The intermediate shaft of a flipper gearbox: two per robot, 300 a year, in grease.

Positions are from the gearbox's mounting face. Roller bearings of 17 x 40 x 12 mm sit at 3 to 15 and 82 to 94 mm. The shaft drives a 37-tooth, module 2 gear at 54 mm centres, face 52 to 80 mm.

A worm wheel with a 24 mm bore turns loose on the shaft at 45 to 50 mm and needs a stop at 50. It drives through a clutch cone with a 21 mm square hole, at 24.5 to 43.5 mm, which must slide along the shaft. A disc spring and an M20 x 1 nut, the nut at 16 to 22 mm, press the cone into the wheel with 6.5 kN.

The clutch slips at 138 N m on this shaft, or 300 N m on the gear.

At 54 mm centres a 37-tooth gear leaves 17 teeth for the pinion. At slip the tooth force is 300 / 0.037 = 8.1 kN. Over a 28 mm face that is about 480 MPa at the tooth root, so the teeth must be case hardened and are cut in one piece with the shaft. I use 16MnCr5.

The pinion runs from 51 to 81 mm, 1 mm past the gear at each end. A 28.8 mm shoulder beside it stops the worm wheel.

Four flats, 20.9 mm across on the 24 mm diameter, drive the cone and let it slide. There 138 N m gives about 73 MPa in torsion. The round length next to them carries the wheel's bore.

The diameters fall from the pinion to the 17 mm journal, so wheel, cone, spring and nut all go on from one end. The thread stays soft. The journals are ground.

CAD program (build123d, mm):

```python
"""Pinion shaft."""

import math
from collections import namedtuple
from build123d import *

BEARINGS = {"6001": (12, 28, 8), "6002": (15, 32, 9), "6005": (25, 47, 12), "6805": (25, 37, 7), "61809": (45, 58, 7),
            "61908": (40, 62, 12), "3004": (20, 42, 16), "NJ203": (17, 40, 12), "HK2012": (20, 26, 12)}
SLIP = 0.03  # off a shaft that slides into its hub
PRESS = 0.012  # interference of a bearing's rings (k5, N7); those that are tight at both rings have clearance C3
EDGE = 0.5  # lead-in chamfers
MODULE, BACKLASH = 2, 0.1
FINAL_PINION = 17
FINAL_FACE = (52, 80)
WHEEL_Z = 25
WHEEL_END = 50
WHEEL_BORE = 24
CONE_L = 19
CONE_PROUD = 0.5
CONE_SQUARE = 21
CLUTCH_THREAD = 20
CASE_H = 82
CASE_SEATS = (9.5, 3)  # where the first bearings of the gear's shaft and of this shaft start, from the gearbox's mounting face
KEYS = {4: (4, 2.5, 1.8), 5: (5, 3, 2.3), 8: (7, 4, 3.3)}  # DIN 6885: height, depth in shaft and hub, by width


def polar(radius, angle, centre=(0, 0)):
    return (centre[0] + radius * math.cos(math.radians(angle)), centre[1] + radius * math.sin(math.radians(angle)))


def steps(start, *lands, bore=False, edge=EDGE):
    """A turned wall as (radius, z) points, from lands (diameter, up to z); its outer corners are chamfered."""
    out = -1 if bore else 1
    points = []
    for i, (d, end) in enumerate(lands):
        r = d / 2
        for z, inward, other in ((start, 1, lands[i - 1] if i else None), (end, -1, lands[i + 1] if i + 1 < len(lands) else None)):
            c = edge if other is None else min(edge, out * (r - other[0] / 2) / 2)
            points += [(r - out * c, z), (r, z + inward * c)][::inward] if c > 0.05 else [(r, z)]
        start = end
    return points


def section(outside, bore=None):
    """The half section between an outside wall and a bore."""
    bore = bore or [(0, outside[0][1]), (0, outside[-1][1])]
    with BuildSketch(Plane.XZ) as half:
        Polygon(*outside, *reversed(bore), align=None)
    return half.sketch


def groove(floor_d, z, width):
    """The half section of a groove in an outside wall."""
    return section([(2 * floor_d, z), (2 * floor_d, z + width)], [(floor_d / 2, z), (floor_d / 2, z + width)])


def key_place(d, width, z):
    """The floor of a keyseat on the +x side of a shaft."""
    return Plane((d / 2 - KEYS[width][1], 0, z), x_dir=(0, 0, 1), z_dir=(1, 0, 0))


def keyseat(d, width, length, z):
    with BuildSketch(key_place(d, width, z)) as seat:
        SlotOverall(length, width)
    return seat.sketch


def cut_flats(across, start, end):
    """Four flats on a shaft along z."""
    with Locations((0, 0, min(start, end))), PolarLocations(across / 2, 4):
        Box(across / 2, across, abs(end - start), align=(Align.MIN, Align.CENTER, Align.MIN), mode=Mode.SUBTRACT)


def teeth(count, z, module=MODULE, backlash=BACKLASH, tip=None):
    """A wheel of 20 degree involute teeth, one of them on +x."""
    pitch, pressure = module * count / 2, math.radians(20)
    base, root, tip = pitch * math.cos(pressure), pitch - 1.25 * module, tip or pitch + module
    foot = max(base, root)

    def flank(r, side, tooth):
        roll = math.acos(base / max(r, base))
        half = (math.pi * module / 2 - backlash) / 2 / pitch + math.tan(pressure) - pressure - math.tan(roll) + roll
        return polar(r, 360 / count * tooth + side * math.degrees(half))

    with BuildSketch(Plane.XY.offset(z)) as wheel:
        with BuildLine():
            for n in range(count):
                for side in (-1, 1):
                    ThreePointArc(*[flank(r, side, n) for r in (foot, (foot + tip) / 2, tip)])
                    if root < foot:
                        Line(flank(root, side, n), flank(foot, side, n))
                ThreePointArc(flank(tip, -1, n), flank(tip, 0, n), flank(tip, 1, n))
                ThreePointArc(flank(root, 1, n), flank(root, 0, n + 0.5), flank(root, -1, n + 1))
        make_face()
    return wheel.sketch


Shaft = namedtuple("Shaft", "outside bore grooves keys")


def turn_shaft(shaft):
    revolve(section(shaft.outside, shaft.bore), Axis.Z)
    for sizes in shaft.grooves:
        revolve(groove(*sizes), Axis.Z, mode=Mode.SUBTRACT)
    for key in shaft.keys:
        extrude(keyseat(*key), key[1], mode=Mode.SUBTRACT)


def tip_d(count):
    return MODULE * (count + 2)


PINION_FLOOR = CASE_SEATS[1] + BEARINGS["NJ203"][2]
CONE_Z = WHEEL_Z - CONE_PROUD
PINION_FACE, PINION_FLATS = (FINAL_FACE[0] - 1, FINAL_FACE[1] + 1), (CONE_Z + 1, CONE_Z + CONE_L + 1)
PINION_SHAFT = Shaft(steps(CASE_SEATS[1], (17 + PRESS, PINION_FLOOR), (CLUTCH_THREAD, PINION_FLATS[0]), (WHEEL_BORE - SLIP, WHEEL_END), (28.8, PINION_FACE[0]),
                           (tip_d(FINAL_PINION), PINION_FACE[1]), (24, CASE_H), (17 + PRESS, CASE_H + BEARINGS["NJ203"][2] - 0.5)), None,
                     [(CLUTCH_THREAD - 1.6, PINION_FLATS[0] - 2.5, 2.5)], [])

with BuildPart() as shaft:
    turn_shaft(PINION_SHAFT)
    cut_flats(CONE_SQUARE - 0.1, *PINION_FLATS)
    extrude(teeth(FINAL_PINION, 0), 2 * CASE_H, mode=Mode.INTERSECT)

result = shaft.part
```
